- Short arm that holds the rear castor of a 35 kg indoor robot behind an upright post. 50 a year.
- Datum: the post's rear face and its lower end.
- Post: 30 wide, with holes for M8 screws at heights 15 and 45. The screws reach 14 beyond its face.
- Below, at height 0, a castor block 30 wide, 63 long and 16 thick is screwed on with two M6 at 10 and 26 behind the post.
- Castor: its swivel axis is 45 behind the post, and its wheels touch the floor up to 79 behind it.
- Worst bending: 310 N upward at the wheels, trailing aft, when someone leans on the hand control above.
- Room: a sensor begins at height 78.
- The rear end is in sight.

The arm has to resist 310 N × 79 mm = 24.5 N m where it meets the post, and offer threads both in its end and along its underside. A 30 × 60 slotted profile in 6063 has both: two cores to tap, and a slot below for the block's nuts.

It stands on edge. A 30 × 30 piece would have one screw, 15 mm from the edge about which it tips, and that screw would see 1.6 kN. With two cores the lower screw is 45 mm from the top edge and sees 24.5 / 0.045 = 545 N. Two screws also stop the arm from turning.

Both cores are tapped M8, 22 mm deep, which leaves room under the 14 mm of screw.

The length of 63 mm backs the castor block over its whole length, 18 mm past the swivel. With the castor turned sideways, its load of about 345 N acts 19 mm beyond the block's side and tips the block, which puts about 220 N on each of its two M6 screws. The rear cores stay untapped and can take a cap's pegs.

The part in build123d (millimetres):

```python
"""Castor beam. z runs aft from the post's rear face; x points up, and x = 0 lies at height 30."""

from collections import namedtuple
from build123d import *

X, Y, Z = Vector(1, 0, 0), Vector(0, 1, 0), Vector(0, 0, 1)
LEFT, RIGHT = SIDES = (-1, 1)
ON_BASE = (Align.CENTER, Align.CENTER, Align.MIN)
TAP_DRILL = {3: 2.5, 4: 3.3, 5: 4.2, 6: 5, 8: 6.8, 12: 10.2}
CLEAR = {3: 3.4, 4: 4.5, 5: 5.5, 6: 6.6, 8: 9}
BIG, SMALL = 30, 20
Slot = namedtuple("Slot", "opening lip width wall depth")
SLOT = {BIG: Slot(8.2, 2.1, 16.5, 5.3, 9), SMALL: Slot(6.2, 1.6, 11, 3.4, 6)}
CORE = {BIG: 8, SMALL: 5}  # the thread that the core takes
CORE_DEPTH = {BIG: 22, SMALL: 15}
PROFILE_R, PROFILE_WALL = 1.5, 1.8
CORNER_HOLE, CORNER_IN = 3.4, 3.4
HEAD_ROOM, HEAD_SINK = 14, SLOT[BIG].depth  # a counterbore to the slot's floor, so that a screw bears on the core
BEAM_L = 63


def bore(start, way, d, depth):
    """Takes a round hole out of the piece being built."""
    with Locations(Plane(start, z_dir=way)):
        Cylinder(d / 2, depth, align=ON_BASE, mode=Mode.SUBTRACT)


def holes(points, d):
    """Round holes in the sketch being drawn."""
    with Locations(*points):
        Circle(d / 2, mode=Mode.SUBTRACT)


def profile_section(cell, cells=1):
    """One or two cells side by side along x. The 20 x 40 has closed edges."""
    opening, lip, width, wall, depth = SLOT[cell]
    floor = width / 2 - (depth - wall)
    half = [(opening / 2, 1), (opening / 2, -lip), (width / 2, -lip), (width / 2, -wall), (floor, -depth)]
    cores = [cell * (k - (cells - 1) / 2) for k in range(cells)]
    slots = [Location((x, s * cell / 2), 90 - 90 * s) for x in cores for s in SIDES]
    if (cell, cells) != (SMALL, 2):
        slots += [Location((s * cells * cell / 2, 0), -90 * s) for s in SIDES]
    with BuildSketch() as section:
        RectangleRounded(cells * cell, cell, PROFILE_R)
        with Locations(*slots):
            Polygon(*[(-x, y) for x, y in half], *half[::-1], align=None, mode=Mode.SUBTRACT)
        holes([(x, 0) for x in cores], TAP_DRILL[CORE[cell]])
        if cell == BIG:
            holes([(a * (cells * cell / 2 - CORNER_IN), b * (cell / 2 - CORNER_IN)) for a in SIDES for b in SIDES], CORNER_HOLE)
        if cells == 2:  # the hollow between the cells
            side = [(depth, -floor), (depth, floor), (wall, width / 2), (-wall, width / 2)]
            Polygon(*side, *[(-x, -y) for x, y in side], align=None, mode=Mode.SUBTRACT)
            Rectangle(cell - width - 2 * PROFILE_WALL, cell - 2 * PROFILE_WALL, mode=Mode.SUBTRACT)
    return section.sketch


Bar = namedtuple("Bar", "cell cells length taps across through", defaults=((), (), ()))
CASTOR_BEAM = Bar(BIG, 2, BEAM_L, [(s * BIG / 2, 0) for s in SIDES])
bar = CASTOR_BEAM

wide = bar.cell * bar.cells
with BuildPart() as piece:
    extrude(profile_section(bar.cell, bar.cells), amount=bar.length, dir=Z)
    for x, end in bar.taps:
        bore((x, 0, end * bar.length), -Z if end else Z, CORE[bar.cell], CORE_DEPTH[bar.cell])
    for z, m in bar.across:
        bore((-wide / 2, 0, z), X, CLEAR[m], wide)
        if bar.cell == BIG:
            bore((-wide / 2, 0, z), X, HEAD_ROOM, HEAD_SINK)
    for x, z, m in bar.through:
        bore((x, -bar.cell / 2, z), Y, CLEAR[m], bar.cell)

result = piece.part
```
